The flow sensor of a gas controller is a fine U-tube with a flange on each leg. This part presses both flanges onto their seals and carries the sensor's case. Datum: the point midway between the legs, on the body's lapped top.

- Flanges at x = ±9 mm, 6.0 across and 2.5 high, each on a nickel ring 0.71 high when new. The rings are to be crushed by 10 to 15%, and each pushes back with an estimated 3 kN.
- M4 threads in the body at y = ±8.
- The tube, with coils 0.55 thick on its top run, must pass through from below after winding.
- The case, 28 x 24 mm at its foot, stands on top. M2 screws from above hold it at (7.5, 8) and (-7.5, -8).
- Room: x ±15, y ±12.8.
- Dry side, 5 to 50 °C.
- 3,000 a year.

Both seals should get the same crush, so one stiff plate presses the two flanges and stops on the body.

The flange seats are 3.1 mm deep. With a 2.5 mm flange that leaves 0.6 for the ring, 15% less than 0.71. The screws sit between the flanges, so the plate bows. At 7 mm thick I estimate 0.04 mm at the seats; the ring then keeps 0.64, a crush of 10%. This is to be tested, and a thinner plate would fall below the limit.

Seats and underside are milled in one set-up, because the step between them sets the crush. Free-cutting 303 serves, as no gas touches it.

The seats are 6.05 across and locate the flanges. A slot 21 x 3 mm joins them and lets the wound tube through, while the plate still bears on each flange beside it.

The outline, 28 x 24, supports the whole foot of the case. The M2 threads go right through.

The part in CadQuery (millimetres):

```python
"""Sensor base. One steel plate presses both flanges on their seals; the wound tube passes through its slot."""

import cadquery as cq

TAP_PITCH = 18
FLANGE_SEAT = 6.05
FLANGE_Z = 0.6
FLANGE_H = 2.5
BASE_T, BASE_R, BASE_SLOT, BASE_PITCH, BASE_HOLE = 7, 1, 3, 16, 4.3
CASE_L = 28
FOOT_W = 12
FOOT_SCREW = (7.5, 8)

base = (
    cq.Workplane("XY")
    .rect(CASE_L, 2 * FOOT_W)
    .extrude(BASE_T)
    .edges("|Z")
    .fillet(BASE_R)
    .faces(">Z")
    .workplane(origin=(0, 0, 0))
    .slot2D(TAP_PITCH + BASE_SLOT, BASE_SLOT)
    .cutThruAll()
    .pushPoints([(0, -BASE_PITCH / 2), (0, BASE_PITCH / 2)])
    .hole(BASE_HOLE)
    .pushPoints([FOOT_SCREW, (-FOOT_SCREW[0], -FOOT_SCREW[1])])
    .hole(2)
    .faces("<Z")
    .workplane(origin=(0, 0, 0))
    .pushPoints([(-TAP_PITCH / 2, 0), (TAP_PITCH / 2, 0)])
    .hole(FLANGE_SEAT, FLANGE_Z + FLANGE_H)
)

result = base
```
